- Holds an operator's box out from the side of a welded steel mast.
- Post: flat side face, 203 mm deep. The arm is welded to it with its middle 138 mm behind the post's front edge.
- Box: sits on the arm's top face, from 195 to 345 mm out from the post, and weighs about 12 kg.
- The box's floor has two M8 clearance holes with nuts inside, 225 and 285 mm from the post, over the arm's middle line. The screws have to come from below.
- Someone may lean on the outer edge of the box with 300 N.
- Cables enter the box's floor beside the arm, from 75 mm either side of its middle.
- Need: 40 a year.

Leaning gives 300 × 0.345 = 104 N m at the post, and the box adds about 32 N m.

I lay a rectangular tube flat: 76.2 wide, 38.1 high, with 3.2 mm walls, in S235. Its section modulus is near 8,700 mm³, so the stress at the weld is about 16 MPa. Lying flat, it gives the box a broad seat against rocking, and it stays clear of the cable entries.

The tube is 314 mm long. It ends 29 mm past the outer screw, and the box overhangs it by 31 mm, so no tube end sticks out at the operator's side.

The screws sit inside the tube. The top wall has two 9 mm holes. Below them the lower wall has 16 mm holes, which let a 13 mm screw head and its key pass. Both pairs are drilled in one jig after sawing.

The model, in CadQuery:

```python
"""Panel arm, drawn on end: z runs outward from the post's side face, and the face that carries the box looks toward +y."""

import cadquery as cq

POST = 76.2
POST_WALL = 3.2
MAST_W = 620
PANEL_AT = (580, 138, 1215)
CLEARANCE = {3: 3.4, 4: 4.5, 5: 5.5, 6: 6.6, 8: 9, 10: 11, 12: 13.5, 16: 18}

PANEL_ARM_LENGTH = PANEL_AT[0] + 44 - MAST_W / 2
PANEL_SCREWS = (-45, 15)
PANEL_ARM_Z = [PANEL_AT[0] + x - MAST_W / 2 for x in PANEL_SCREWS]


def rounded_bar(w, h, r):
    return cq.Workplane("XY").rect(w, h).extrude(PANEL_ARM_LENGTH).edges("|Z").fillet(r)


piece = rounded_bar(POST, POST / 2, 2 * POST_WALL).cut(
    rounded_bar(POST - 2 * POST_WALL, POST / 2 - 2 * POST_WALL, POST_WALL)
)

screw_points = [(0, z) for z in PANEL_ARM_Z]
screw_holes = (
    cq.Workplane("XZ", origin=(0, POST / 4, 0))
    .pushPoints(screw_points)
    .circle(CLEARANCE[8] / 2)
    .extrude(POST_WALL + 1)
)
# the heads pass the lower wall
head_holes = (
    cq.Workplane("XZ", origin=(0, -POST / 4, 0))
    .pushPoints(screw_points)
    .circle(16 / 2)
    .extrude(-(POST_WALL + 1))
)

result = piece.cut(screw_holes).cut(head_holes)
```
